- Sits in the pressure tube of an oil-filled solenoid, between two magnetic steel parts. It must keep flux from passing along the wall, so that it crosses to the armature.
- Datum: the tip of the pole. The pole tapers at 20° to the axis, from 31 mm to 25.2 at its tip, and is bored 24.2.
- The guide tube starts 6 mm further on with the same taper reversed; bore 24 mm.
- The armature, 23.96 mm over its plating, slides through.
- A coil of 31.3 mm bore slips over the outside.
- Pressure 210 bar, pulsating; both joints must be tight for life and keep the bores in line.
- 20,000 needed yearly.

Flux rules out plain steel, and 210 bar rules out a thin or soft ring. Austenitic 304 is non-magnetic and can be furnace brazed to mild steel.

The ring is turned from tube, 31 mm outside and 24.2 inside. It is weakest just past the pole's tip, where its cone is still 25.2 mm wide. The hoop stress there is 21 × (15.5² + 12.6²) / (15.5² - 12.6²) = 103 MPa. With the pressure itself that makes 124 MPa, against a yield of at least 205.

Each end is a hollow 20° cone that sits on its neighbour's taper. Stainless grows more than mild steel in the furnace; on cones, with the stack upright, the joints stay shut and centred while it does. A cone also gives more brazed area than a butt joint. The mouths open to 30.4 mm, which leaves a 0.3 mm lip instead of a feather edge. This makes the ring 20.3 mm long, with 3.3 mm of plain bore in the middle.

The model, in build123d:

```python
"""Gap ring. z = 0 is its end on the pole, 7.1 mm before the pole's tip; TIP_AT and GUIDE_AT are counted from the pole's shoulder."""

from math import radians, tan
from build123d import *

TUBE_D = 31
COLLAR_BORE = 24.2
TIP_AT = 30.5
GUIDE_AT = 36.5
SCARF, TIP_D, SOCKET_D = 20, 25.2, 30.4  # the brazed cones stand upright in the furnace, and stay shut and centred as the ring grows
CONE_L, SCARF_L = [(d - TIP_D) / 2 / tan(radians(SCARF)) for d in (TUBE_D, SOCKET_D)]
SOCKET_L = (SOCKET_D - COLLAR_BORE) / 2 / tan(radians(SCARF))
RING_L = GUIDE_AT - TIP_AT + 2 * SCARF_L
DRAFT = 0.5
BOTTOM = (Align.CENTER, Align.CENTER, Align.MIN)
CUT = Mode.SUBTRACT


def rod(d, z0, z1, mode=Mode.ADD):
    """A cylinder on the z axis of the part being built."""
    with Locations((0, 0, z0)):
        Cylinder(d / 2, z1 - z0, align=BOTTOM, mode=mode)


def drafted(d, z0, z1, mode=Mode.ADD, draft=DRAFT):
    """The same, narrowing from z0 toward z1."""
    with Locations(Plane((0, 0, z0), z_dir=(0, 0, z1 - z0))):
        Cone(d / 2, d / 2 - abs(z1 - z0) * tan(radians(draft)), abs(z1 - z0), align=BOTTOM, mode=mode)


def ring(d, bore, length):
    with BuildPart() as part:
        rod(d, 0, length)
        Hole(bore / 2)
    return part.part


with BuildPart() as part:
    add(ring(TUBE_D, COLLAR_BORE, RING_L))
    for z0, z1 in (0, SOCKET_L), (RING_L, RING_L - SOCKET_L):
        drafted(SOCKET_D, z0, z1, CUT, SCARF)

result = part.part
```
